The forearm joins a palletising robot's elbow and wrist, 600 a year, and every kilogram of it loads the joints behind. From the elbow axis (x to the wrist, y left, z up) the elbow reducer's case seats from the right at y −100 (270 mm pilot, sixteen M12 on 300, 12 mm pin) and the motor flange from the left at y −17 (same pilot, eight M10 on 296); at x 1,220 the wrist reducer's 136 mm carrier seats 5 mm deep on y −55, facing left (twelve M10 on 106, 10 mm pin), with a gauge notch 110 mm behind it. M24 buffers point right from y −158 at x 192, z 94 and x −143, z 159; cables enter left at x 470 and leave right at x 1,196, clamps sit at x 290, 620 and 920, elbow torque peaks at 12,000 N m, and a buffer can take 94 kN.

Weight counts here, so I cast it in A356 as one closed, hollow beam with 10 mm walls. Near x 460 it is 172 mm wide and 237 high, with a section modulus of roughly 400 cm³, so even the full 12,000 N m gives only about 30 MPa. Stiffness is what the height is for.

A sand core this long needs support at both ends and both sides. It lies on four prints: the two cable openings, and two holes that are bored to 56 mm and closed with cup plugs.

The 270 mm bore is cut right through from the reducer's side, which keeps reducer and motor in line. The drum runs on past the motor's seat, so the motor is partly sunk into it.

The front buffer's 94 kN would bend a thin wall. Behind its lug the core leaves a solid pad and a 16 mm web that tie the lug to the drum and both walls.

The part in build123d (millimetres):

```python
"""Forearm."""

import math
from bisect import bisect
from functools import cache
from itertools import accumulate
from typing import NamedTuple
from build123d import *

class Seat(NamedTuple):
    """A round milled face or bore. Its floor lies on the plane, whose z points at the spindle."""
    plane: Plane
    d: float
    rise: float  # how far above the floor it is cleared
    inner: float = 0  # what the casting leaves open
    fit: bool = False  # an H7 pilot, with a lead-in at its mouth


class Holes(NamedTuple):
    """Drilled holes. They start on the plane and go down its z."""
    plane: Plane
    spots: list
    d: float
    depth: float
    pitch: float = 0  # tapped, if it has one
    through: bool = False
    sink: tuple = None  # spot face or counterbore above the plane: diameter, height
    ream: bool = False


class Pocket(NamedTuple):
    """A milled oblong with round corners. The middle of its floor is the plane's origin."""
    plane: Plane
    x: float
    y: float
    rise: float
    corner: float = 10


class Notch(NamedTuple):
    """The V that a gauge's feeler drops into when its axis stands at the zeroing angle. It runs along the plane's x."""
    plane: Plane
    long: float = 30
    deep: float = 2


class Reducer(NamedTuple):
    """A two-stage cycloidal reducer. Its output face lies on z = 0, and the motor comes from +z."""
    od: float
    spigot: float
    carrier: float
    flange: tuple  # both faces of the case's flange
    back: float  # back of case and carrier
    length: float  # over the spur wheels
    sun: float  # pitch diameter of the input gear
    crank: float  # radius on which the three cranks stand
    ring: tuple  # case screws: circle, count, thread
    hub: tuple  # carrier screws: circle, count in each of three pillars, thread, degrees apart
    bore: float
    spline: tuple
    ratio: float
    kg: float
    gauge: Plane  # the notch on the neighbouring link, as it lies under the case's ear at the zeroing angle
    bearing: tuple = None  # the two ball bearings of a hollow centre gear: bore, outside, width


class Motor(NamedTuple):
    """A servo motor. Its mounting face lies on z = 0, and the shaft points to -z."""
    side: float
    length: float
    pilot: float
    circle: float
    thread: float
    flange: float
    shaft: float
    spline: tuple
    end_thread: float
    journal: float
    bearing: tuple
    stator: tuple  # outside, bore, first and last z
    brake: tuple  # diameter, first and last z
    kg: float
    plug: int  # thread of the power plug


def circle_of(d, count, start=0.0):
    return [(d / 2 * math.cos(a), d / 2 * math.sin(a)) for a in (math.radians(start + 360 * k / count) for k in range(count))]


def polar(r, degrees):
    return circle_of(2 * r, 1, degrees)[0]


def up(z, x=0, y=0):
    return Plane((x, y, z), (1, 0, 0), (0, 0, 1))


def left(y, x=0, z=0):
    return Plane((x, y, z), (1, 0, 0), (0, 1, 0))


def right(y, x=0, z=0):
    return Plane((x, y, z), (1, 0, 0), (0, -1, 0))


def spoke(r, degrees, z):
    return Plane((*polar(r, degrees), z), (*polar(1, degrees), 0), (0, 0, 1))


def shifted(plane, spot):
    return Plane(plane.from_local_coords(spot), plane.x_dir, plane.z_dir)


def tapped(plane, spots, d, depth, **more):
    return Holes(plane, spots, d, depth, **{"pitch": PITCH.get(d), **more})


def line_bore(d, y0, y1, x=0, z=0):
    """A drum's bore, cut right through from the reducer's side so that reducer and motor run in line."""
    return Seat(right(y1 + STOCK + 1, x, z), d, y1 + STOCK + 1 - y0, d - 4 * STOCK, True)


def zero_notch(r, hub, turn):
    """The notch in the link that holds a reducer's carrier on the plane hub; turn is the case's angle on it when the axis is zeroed."""
    return Notch(Plane(hub.location * Rot(0, 0, turn) * r.gauge.location))


def notch_pad(notch):
    return Seat(notch.plane, 2 * (NOTCH_PAD_R + STOCK), STOCK)


def dowel_hole(plane, spot, d):
    """The pin is pressed in to the floor, and stands out by its diameter."""
    return Holes(plane, [spot], d, DOWEL_L[d] - d, ream=True)


def hub_dowel(r, plane):
    return dowel_hole(plane, polar(r.hub[0] / 2, HUB_DOWEL_ANGLE), r.hub[2])


def ring_dowel(r, plane):
    return dowel_hole(plane, (-r.ring[0] / 2, 0), r.ring[2])


def tooling(plane, spots, depth, over=12):
    """Through holes by which a casting is screwed to the machine's table"""
    return Holes(plane.offset(over), spots, 8, depth + over, through=True)


def plugged(plane, spots):
    """Threads for taper plugs, DIN 906 M10 x 1."""
    return tapped(plane, spots, 10, 10, pitch=1)


def sunk(h, over=12):
    """Room for those screws' heads under a face that is milled."""
    return Holes(h.plane, h.spots, 18, over + 6)


def ring_spots(r):
    return circle_of(r.ring[0], r.ring[1], 180 / r.ring[1])


def hub_spots(r):
    circle, count, _, apart = r.hub
    return [polar(circle / 2, pillar + apart * (k - (count - 1) / 2)) for pillar in (60, 180, 300) for k in range(count)]


PITCH = {3: 0.5, 4: 0.7, 5: 0.8, 6: 1, 8: 1.25, 10: 1.5, 12: 1.75, 16: 2, 24: 3}  # ISO coarse
MIDDLE = [(0, 0)]
STOCK = 3  # left on the castings for machining
LEAD = 0.8  # lead-in chamfer
PILOT = 5  # depth of the centring recesses
DOWEL_L, HUB_DOWEL_ANGLE = {8: 20, 10: 24, 12: 30, 16: 40}, 105  # one pin in each reducer's case and one in its carrier, as thick as their screws
NOTCH_PAD_R = 11
FORE_L = 1220
ZERO_AT = {"A1": 60, "A2": -90, "A3": 45, "A5": 0, "A6": 0}  # where each gauge's feeler meets its notch
BIG_SPLINE, SMALL_SPLINE = (21, 25, 5), (13, 16, 3.5)  # ISO 14, six splines: minor, major, width
MAIN = Motor(170, 240, 130, 200, 12, 14, 58, BIG_SPLINE, 10, 35, (72, 17), (150, 92, 36, 140), (136, 146, 180), 25, 40)
R3 = Reducer(325, 270, 230, (40, 70), 116, 135, 36, 55, (300, 16, 12), (180, 4, 16, 17), 0, BIG_SPLINE, 252, 54, spoke(190, 135, 8))
R5 = Reducer(192, 158, 136, (24, 42), 69, 80, 23, 33, (177, 12, 8), (106, 4, 10, 19), 0, SMALL_SPLINE, 160, 11, spoke(110, -90, 8))
A3_FACE = -170
A5_FACE = -55
MAIN_STANDOFF = 40
MAIN_COVER = dict(od=320, pilot=R3.spigot, thick=22, circle=296, thread=10, plug=16, plug_at=110, motor=MAIN, tap=19)
DRUM3_R, DRUM3, CUP_FLOOR = 176, (A3_FACE + R3.flange[1], 34), A3_FACE + R3.length + MAIN_STANDOFF - MAIN_COVER["thick"]
FORE_ROWS = [(30, -92, 26, -160, 160, 4, 0), (190, -108, 28, -138, 168, 3.5, 0), (330, -144, 26, -114, 150, 3.2, 0), (460, -152, 20, -103, 134, 3, 0),
             (850, -156, -14, -86, 134, 3, 0), (1080, -157, -48, -94, 124, 3.2, 0), (1200, -157, -60, -108, 113, 3.5, 0), (FORE_L + 112, -157, -61, -110, 112, 3.5, 0)]
FORE_WALL, BUFFER_LUG_Y, BUFFER_LUG_Z = 10, (-162, -36), 60
BUFFER_LUG_OVER = 62, 26  # how far the front and the rear lug rise over their buffers
LUG_PAD, LUG_WEB, LUG_PAD_Z = (250, -74), (208, 224), 40  # inside, behind the front lug: a pad from the drum to that x and y, a web from wall to wall, and their underside
BUFFER_STUD = 30
FORE_WINDOWS = [(left(-16, 470), 0, 110, 62), (right(-112, 1196), 44, 76, 50)]  # cable ways: inner end, offset, long, high
CORE_HOLES, CORE_PLUG, CORE_BOSS = [right(-108, 222), left(-48, 1040)], (56, 11), (46, 17)  # mouths; diameter, height; radius, depth
CORE_SEATS = [(Seat(mouth, CORE_PLUG[0] + 14, 20, 40), Seat(mouth.offset(-CORE_BOSS[1] - 1), CORE_PLUG[0], CORE_BOSS[1] + 1, 44, True)) for mouth in CORE_HOLES]
A3_BUFFERS = tapped(right(BUFFER_LUG_Y[0] + 4), [polar(214, 26), polar(214, 132)], 24, BUFFER_STUD + 5)
A3_RING = tapped(right(DRUM3[0]), ring_spots(R3), 12, 28)
FORE_CLAMPS = [tapped(right(-160, x, z), MIDDLE, 8, 26, through=True) for x, z in ((620, 0), (920, 0))]
ELBOW_CLAMP = tapped(right(-134, 290, 96), MIDDLE, 10, 14)
FORE_GATE = Plane((-DRUM3_R - 16, -76, 0), (0, 1, 0), (-1, 0, 0))  # the lug at the back, where the gate is milled off
A5_NOTCH = zero_notch(R5, left(A5_FACE, FORE_L), ZERO_AT["A5"] - 90)
DRUM3_TOOLING = circle_of(R3.ring[0], 4, 45)
FORE_TOOLING = [tooling(A3_RING.plane, DRUM3_TOOLING, 50), tooling(left(CUP_FLOOR), DRUM3_TOOLING, 50), tooling(left(A5_FACE, FORE_L), [(-16, -32), (0, -36)], 42)]
FORE_PLUGS = plugged(left(A5_FACE - 8, FORE_L), FORE_TOOLING[2].spots)
FORE_SEATS = [Seat(A3_RING.plane, R3.od + 11, STOCK, R3.spigot - 12), line_bore(R3.spigot, DRUM3[0], CUP_FLOOR),
              *[Seat(shifted(A3_BUFFERS.plane, spot), 56, 2 * STOCK) for spot in A3_BUFFERS.spots],
              Seat(left(CUP_FLOOR), MAIN_COVER["od"] + 4, STOCK, R3.spigot - 12), Seat(left(CUP_FLOOR - 8), R3.spigot, 8, R3.spigot - 12, True),
              Seat(left(A5_FACE + PILOT, FORE_L), R5.carrier + 30, 3 * STOCK, R5.carrier - 16), Seat(left(A5_FACE, FORE_L), R5.carrier, PILOT, 0, True)]
FORE_HOLES = [A3_RING, A3_BUFFERS, *FORE_CLAMPS, ELBOW_CLAMP, FORE_PLUGS, tapped(left(CUP_FLOOR), circle_of(MAIN_COVER["circle"], 8, 22.5), 10, 21),
              tapped(left(A5_FACE, FORE_L), hub_spots(R5), 10, 24), ring_dowel(R3, A3_RING.plane), hub_dowel(R5, left(A5_FACE, FORE_L))]


def outline_at(x, y0, y1, z0, z1, n, mid, slope, side):
    """The outline across X at x: y0 to y1 wide at height mid, z0 to z1 high. n: 2 an ellipse, 3 full, 6 nearly square; (above, below) if they differ. Both halves lean in from mid by slope, the draft."""
    y, half, edges = (y0 + y1) / 2, (y1 - y0) / 2, []
    for high, power in zip((z1 - mid, z0 - mid), n if isinstance(n, tuple) else (n, n)):
        if abs(high) < 1e-6:
            edges.append(Edge.make_line((x, y1, mid), (x, y0, mid)))
            continue
        lean = min(slope * abs(high), 0.6 * half)
        turns = [k * math.pi / 400 for k in range(401)]
        rise = [abs(math.sin(t)) ** (2 / power) if 0 < k < 400 else 0 for k, t in enumerate(turns)]
        fine = [Vector(x, y + (half - lean * r) * math.copysign(abs(math.cos(t)) ** (2 / power), math.cos(t)), mid + high * r) for t, r in zip(turns, rise)]
        run = [0, *accumulate((b - a).length for a, b in zip(fine, fine[1:]))]
        spots = [(bisect(run, s := run[-1] * k / 18) - 1, s) for k in range(1, 18)]
        points = [fine[0], *(fine[i] + (fine[i + 1] - fine[i]) * ((s - run[i]) / (run[i + 1] - run[i])) for i, s in spots), fine[-1]]
        ways = [Vector(0, -lean, way * high).normalized() * (run[-1] / 18) for way in (1, -1)]
        edges.append(Edge.make_spline(points, ways, parameters=list(range(19)), scale=False))
    return Wire([edges[side < 0], Edge.make_line((x, y0, mid), (x, y1, mid))] if side else edges)


def rounded(s, depth, how):
    """Rows that close the end s over depth: a "dome", a barrel about "y" or "z" (which narrows at its tip, for draft), or "flat" with an edge of that radius."""
    x, y0, y1, z0, z1, n, mid = s
    y, out = (y0 + y1) / 2, []
    for f in (0.12, 0.2, 0.3, 0.4, 0.5, 0.6, 0.7, 0.8, 0.87, 0.93, 0.97, 0.99, 1):
        fy, fz = {"dome": (f, f), "y": (1, f), "z": (f, 1 - (1 - f) ** 4 * 1.3), "flat": (1, 1)}[how]
        edge = abs(depth) * (1 - f) * (how == "flat")
        out.append((x + depth * (1 - math.sqrt(1 - f * f)), y + (y0 - y) * fy + edge, y + (y1 - y) * fy - edge, mid + (z0 - mid) * fz + edge, mid + (z1 - mid) * fz - edge, n, mid))
    return out


def even(rows):
    """Rows at even steps, on curves that pass through the given ones and never overshoot them: a loft through uneven sections bulges."""
    flat = [(*r[:5], *(r[5] if isinstance(r[5], tuple) else (r[5], r[5])), r[6]) for r in rows]
    steps = [math.hypot(b[0] - a[0], max(abs(v - u) for u, v in zip(a[1:5], b[1:5]))) for a, b in zip(flat, flat[1:])]
    rates = [[(v - u) / h for u, v in zip(a, b)] for a, b, h in zip(flat, flat[1:], steps)]
    slopes = [rates[0], *([2 * p * q / (p + q) if p * q > 0 else 0 for p, q in zip(a, b)] for a, b in zip(rates, rates[1:])), rates[-1]]
    out, count = [], min(max(round(sum(steps) / 15), 20), 40)
    for i in range(count):
        s, k = i * sum(steps) / (count - 1), 0
        while k < len(steps) - 1 and s > steps[k]:
            s, k = s - steps[k], k + 1
        t, h = s / steps[k], steps[k]
        r = [(1 + 2 * t) * (1 - t) ** 2 * a + t * (1 - t) ** 2 * h * p + t * t * (3 - 2 * t) * b + t * t * (t - 1) * h * q for a, b, p, q in zip(flat[k], flat[k + 1], slopes[k], slopes[k + 1])]
        out.append((*r[:5], (r[5], r[6]), r[7]))
    return out


def laid(rows, wall, start, end, past):
    rows = [(*r[:5], r[5] if len(r) > 5 else 2.5, r[6] if len(r) > 6 else (r[3] + r[4]) / 2) for r in rows]
    if wall:
        slope = lambda k, i: (rows[min(k + 1, len(rows) - 1)][i] - rows[max(k - 1, 0)][i]) / (rows[min(k + 1, len(rows) - 1)][0] - rows[max(k - 1, 0)][0])
        rows = [(r[0], *(r[i] + wall * math.hypot(1, slope(k, i)) * (1 if i % 2 else -1) for i in range(1, 5)), *r[5:]) for k, r in enumerate(rows)]
    for way, how in ((1, start), (-1, end)):
        first, rest = (rows[0], rows[1:]) if way > 0 else (rows[-1], rows[-2::-1])
        first = (first[0] + way * (wall if how else -past * bool(wall)), *first[1:])
        rows = ((rounded(first, way * max(how[0] - wall, 1), how[1]) if how else [first]) + rest)[::way]
    return even(rows)


def body(rows, wall=0.0, start=None, end=None, side=0, past=1.0, draft=1.5, at=Plane.XY):
    """A smooth solid along X through rows (x, y0, y1, z0, z1, n, mid); n and mid may be left off; mid = z0 (a flat bottom) is for solid bodies with square or dome ends only.
    start, end: (depth, "dome", "y", "z" or "flat") closes that end inside the first or last x, round or with an edge radius, and the next row lies further in than depth; None cuts it square and leaves it open.
    With wall: the room inside, which runs past an open end. side: 1 or -1 gives only what lies above or below mid; a room then reaches 1 past it, so that a half shell is the one less the other. at: where X, Y and Z lie."""
    rows = [(*r[:6], r[6] - side * bool(wall)) for r in laid(rows, wall, start, end, past)]
    near = [(rows[max(k - 1, 0)], rows[min(k + 1, len(rows) - 1)]) for k in range(len(rows))]
    steep = [min(math.hypot(1, max(abs(b[1] - a[1]), abs(b[2] - a[2])) / (b[0] - a[0])), 4) for a, b in near]
    return Solid.make_loft([at * outline_at(*r, math.tan(math.radians(draft)) * s, side) for r, s in zip(rows, steep)])


def shape(points):
    """A face on XY through (x, y) or (x, y, corner radius)."""
    face = Face(Wire.make_polygon([p[:2] for p in points]))
    for p in points:
        if len(p) > 2:
            face = face.fillet_2d(p[2], [face.vertices().sort_by_distance((*p[:2], 0))[0]])
    return face if face.normal_at().Z > 0 else -face


def spun(profile, at=Plane.XY):
    """The profile (r, z) revolved about the plane's z."""
    return at * Solid.revolve(Plane.XZ * shape(profile), 360, Axis.Z)


def prism(points, z0, z1, at=Plane.XY):
    return Solid.extrude(at.offset(z0) * shape(points), at.z_dir * (z1 - z0))


def oblong(x0, x1, y0, y1, r=0):
    return [(x, y, r) if r else (x, y) for x, y in ((x0, y0), (x1, y0), (x1, y1), (x0, y1))]


def boss(r, z0, z1, at, edge=4, draft=2):
    """A cast boss of radius r at its free end z1, which widens toward its root."""
    return spun([(0, z0), (r + (z1 - z0) * math.tan(math.radians(draft)), z0), (r, z1, edge), (0, z1)], at)


def pad(points, below, above, at, edge=5, draft=2):
    """A cast lug on a parting plane, drafted both ways and rounded."""
    with BuildPart() as lug:
        for amount in (above, -below):
            if amount:
                extrude(shape(points), amount=abs(amount), dir=(0, 0, amount), taper=draft)
        levels = lug.edges().group_by(Axis.Z)
        fillet(levels[-1] + levels[0] if below else levels[-1], edge)
    return at * lug.part


def core_drill(h):
    return round(h.d - h.pitch + 0.001, 1)


def drilled(h):
    """How deep the drill's full diameter goes."""
    return h.depth if h.through else h.depth + 2.5 * h.pitch


def cut(*solids):
    for solid in solids:
        add(solid, mode=Mode.SUBTRACT)


def machine(*features):
    """Takes seats, pockets, notches and holes out of the part that is being built."""
    for f in features:
        if isinstance(f, Pocket):
            cut(prism(oblong(-f.x / 2, f.x / 2, -f.y / 2, f.y / 2, f.corner), 0, f.rise + 0.5, f.plane))
            continue
        if isinstance(f, Notch):
            cut(f.plane * prism([(0, -f.deep), (f.deep + 1, 1), (-f.deep - 1, 1)], -f.long / 2, f.long / 2, Plane.YZ))
            continue
        if isinstance(f, Seat):
            r = f.d / 2
            mouth = [(r, f.rise - LEAD), (r + LEAD, f.rise), (r + LEAD, f.rise + 3 * STOCK), (0, f.rise + 3 * STOCK)] if f.fit else [(r, f.rise + 0.5), (0, f.rise + 0.5)]
            cut(spun([(0, 0), (r, 0), *mouth], f.plane))
            continue
        r, deep = (core_drill(f) if f.pitch else f.d) / 2, drilled(f)
        top = [(0, f.sink[1] + 1), (f.sink[0] / 2, f.sink[1] + 1), (f.sink[0] / 2, 0), (f.d / 2, 0)] if f.sink else [(0, 1), (f.d / 2, 1)]
        thread = [(f.d / 2, -f.depth), (r, -f.depth)] if f.pitch else []
        end = [(f.d / 2, -deep - 1), (0, -deep - 1)] if f.through else [*thread, (r, -deep), (0, -deep - 0.6 * r)]
        cut([spun(top + end, shifted(f.plane, spot)) for spot in f.spots])


@cache
def fore_pattern():
    with BuildPart() as fore:
        add(body(FORE_ROWS, end=(112, "y"), draft=2))
        add(spun([(0, DRUM3[0] - 14), (DRUM3_R, DRUM3[0] - 5, 4), (DRUM3_R + 2, -30, 200), (DRUM3_R - 2, DRUM3[1], 6), (0, DRUM3[1] + 9)], left(0)))
        fillet(fore.edges(Select.NEW), 12)
        add(spun([(0, -30), (R5.carrier / 2 + 13, -30), (R5.carrier / 2 + 13, PILOT + STOCK), (0, PILOT + STOCK + 4)], left(A5_FACE, FORE_L)))
        add(pad(oblong(FORE_GATE.origin.X - STOCK, -140, -98, -54, 6), 30, 84, Plane.XY, 3))
        add(boss(NOTCH_PAD_R, -12, STOCK, A5_NOTCH.plane, 2, 25))
        for (x, z), over in zip(A3_BUFFERS.spots, BUFFER_LUG_OVER):
            add(pad(oblong(x - 32, x + 32, *BUFFER_LUG_Y, 14), 0, z + over - BUFFER_LUG_Z, up(BUFFER_LUG_Z), 9, 1.5))
        for clamp in FORE_CLAMPS:
            add(boss(13, -14, 0, clamp.plane, 2, 30))
        add(boss(15, -30, 0, ELBOW_CLAMP.plane, 2, 30))
    return fore.part


def cable_way(y, long, high, more=0):
    x, r = long / 2 + more, high / 2 + more
    return oblong(-x, x, y - r, y + r, r - 1)


def lug_backing():
    """What the core leaves standing behind the front buffer's lug: it ties the lug to the drum, the roof and the far wall"""
    (end, face), (x0, x1), outside = LUG_PAD, LUG_WEB, BUFFER_LUG_Y[0]
    return prism([(0, outside), (end, outside), (end, face, 10), (x1, face, 10), (x1, DRUM3[1]), (x0, DRUM3[1]), (x0, face, 10), (0, face)], LUG_PAD_Z, DRUM3_R)


@cache
def fore_cores():
    with BuildPart() as room:
        add(body(FORE_ROWS, FORE_WALL, end=(112, "y"), draft=2))
        cut(spun([(0, -220), (186, -220), (184, -90, 10), (166, -70), (166, -30), (180, -20), (180, 120), (0, 120)], left(0)), boss(76, 0, 38 - A5_FACE, right(0, FORE_L), 8))
        cut(*[boss(CORE_BOSS[0], -20, CORE_BOSS[1], -mouth, 3, 5) for mouth in CORE_HOLES], lug_backing())
        for plane, *size in FORE_WINDOWS:
            add(prism(cable_way(*size), 0, 73, plane))
    bore = spun([(0, -190), (172, -190), (170, DRUM3[0] - STOCK), (R3.spigot / 2 - STOCK, DRUM3[0] - STOCK), (R3.spigot / 2 - STOCK, CUP_FLOOR + STOCK),
                 (164, CUP_FLOOR + STOCK), (166, 110), (0, 110)], left(0))
    return [room.part, bore]


pattern = fore_pattern()
cores = fore_cores()
features = [*FORE_SEATS, *CORE_SEATS[0], *CORE_SEATS[1], notch_pad(A5_NOTCH), A5_NOTCH, *FORE_HOLES, *FORE_TOOLING, *map(sunk, FORE_TOOLING)]
gate = FORE_GATE

with BuildPart() as part:
    add(pattern)
    cut(*cores)
    machine(*features)
    if gate:
        split(bisect_by=gate, keep=Keep.BOTTOM)

result = part.part
```
